This sprung plate clamps a 110 x 1 mm strip while punches bend and part brackets. Datum: the bend station's centre on the die face, x against the feed. Bending punches, 40 x 23, pass at x = 0 and 50, spanning y = ±(29 to 52); a parting punch, 11.97 x 23.97 with two square corners, passes at x = -25 and needs close guiding. Four 32 mm springs, 5.6 kN together, push down at (-19, ±78) and (17, ±78) round 16 mm shoulder bolts with 18 mm of M12 thread; springs and shoulders end 20 mm above the die face. Two 22 mm bushes sit at (0, ±113). At (0, 0) a sprung sleeve, 18.9 mm across and 24 long with a 23 x 4 head on top, rests on the strip and must follow it 5 mm down. The punch plate comes down to 55 mm, and another plate starts at x = 73. Twelve a year.

At 50 mm thick, the plate stays 5 mm clear of the punch plate. It is O1, milled, hardened and ground, with windows cut by wire afterwards.

The strip lies in a channel 114 wide and 0.97 deep. That is 0.03 less than its thickness, so the springs clamp the strip and not the die.

Each pair of springs shares one slot, 69 x 33 and 30 deep. The 20 mm floor seats springs and bolt shoulders and takes the full 18 mm of thread.

The parting punch is guided by a window exactly 12 mm wide, which leaves it 0.03 mm of play. It is 26 long, so its rounded corners clear the punch's square ones. The bending punches get 0.3 mm a side, since the plate isn't meant to guide them. The pair at x = 50 reaches the plate's end at x = 70, so those windows are open there.

The sleeve runs in a 19 mm bore. A 24 mm counterbore stops 16 mm above the underside, which lets the head drop exactly 5 mm.

The part in CadQuery (millimetres):

```python
"""Forming stripper.

x is counted from the die's centre, so the brief's datum, the bend station, is at x = -135; z = 0 is the underside.
"""

import cadquery as cq


def pairs(*spots):
    """Each spot, and its twin across the strip's centre line."""
    return [(x, side * y) for x, y in spots for side in (-1, 1)]


LENGTH = 630
STRIP_T = 1
STRIP_W = 110
PITCH = 50
GAP = 12
CARRIER = 20
X_PIERCE = 115
X_PREBEND, X_BEND, X_PART = (X_PIERCE - n * PITCH for n in (4, 5, 5.5))
PUNCH_R = 1
ANVIL_W = 56
BENDER_L = 40
HEEL_Y = 52
OVERLAP = 2
PARTING_W = CARRIER + 2 * (OVERLAP + PUNCH_R)
BENDER_Y = ANVIL_W / 2 + STRIP_T
FORM_X = (-206, -65)
FORM_W = 276
PLATE_CORNER, PLATE_EDGE = 3, 1
STRIPPER_T = 50
CHANNEL_W, CHANNEL_DEPTH = STRIP_W + 4, STRIP_T - 0.03
INNER_BUSH_D = 22
BENDER_PLAY = 0.3
PAD_BOLT, PAD_BOLT_PITCH = (-136, 78), 36  # two springs of the pad share one slot
BOLTS = pairs(*[(PAD_BOLT[0] + x, PAD_BOLT[1]) for x in (-PAD_BOLT_PITCH / 2, PAD_BOLT_PITCH / 2)])
PINS = pairs((X_BEND, 113))
SHEDDERS = [(X_BEND, 0)]
SPRING_HOLE = 33
STRIPPER_POCKET = 30
SHEDDER_D = 19
SHEDDER_L = 24
SHEDDER_HOLE = 24
SHED = 5
FOOT_T = 4
SHEDDER_SINK = STRIPPER_T - STRIP_T - SHEDDER_L + FOOT_T + SHED


def window(spots, length, width, radius=PUNCH_R):
    """Upright cutters with rounded corners, as high as the stripper."""
    return (
        cq.Workplane("XY")
        .pushPoints(spots)
        .rect(length, width)
        .extrude(STRIPPER_T)
        .edges("|Z")
        .fillet(radius)
    )


def bender_way(x0, x1):
    """Windows for a pair of bending punches, with play all round."""
    return window(
        pairs(((x0 + x1) / 2, (BENDER_Y + HEEL_Y) / 2)),
        x1 - x0 + 2 * BENDER_PLAY,
        HEEL_Y - BENDER_Y + 2 * BENDER_PLAY,
        PUNCH_R + BENDER_PLAY,
    )


# A plate with chamfered corners and both rims chamfered
plate = (
    cq.Workplane("XY")
    .center(sum(FORM_X) / 2, 0)
    .rect(FORM_X[1] - FORM_X[0], FORM_W)
    .extrude(STRIPPER_T)
    .edges("|Z")
    .chamfer(PLATE_CORNER)
    .faces("<Z or >Z")
    .edges()
    .chamfer(PLATE_EDGE)
)

# Spring slots and bores, from the top
stripper = (
    plate.faces(">Z")
    .workplane(origin=(0, 0, 0))
    .pushPoints(pairs(PAD_BOLT))
    .slot2D(PAD_BOLT_PITCH + SPRING_HOLE, SPRING_HOLE)
    .cutBlind(-STRIPPER_POCKET)
    .pushPoints(BOLTS)
    .hole(12)
    .pushPoints(PINS)
    .hole(INNER_BUSH_D)
    .pushPoints(SHEDDERS)
    .cboreHole(SHEDDER_D, SHEDDER_HOLE, SHEDDER_SINK)
)

# The strip's channel, and the windows for the punches; the first two benders' are open to the plate's edge
channel = cq.Workplane("XY").box(LENGTH, CHANNEL_W, CHANNEL_DEPTH, centered=(True, True, False))
result = (
    stripper.cut(channel)
    .cut(window([(X_PART, 0)], GAP, PARTING_W))
    .cut(bender_way(X_PREBEND - BENDER_L / 2, X_PREBEND + BENDER_L / 2 + 5))
    .cut(bender_way(X_BEND - BENDER_L / 2, X_BEND + BENDER_L / 2))
)
```
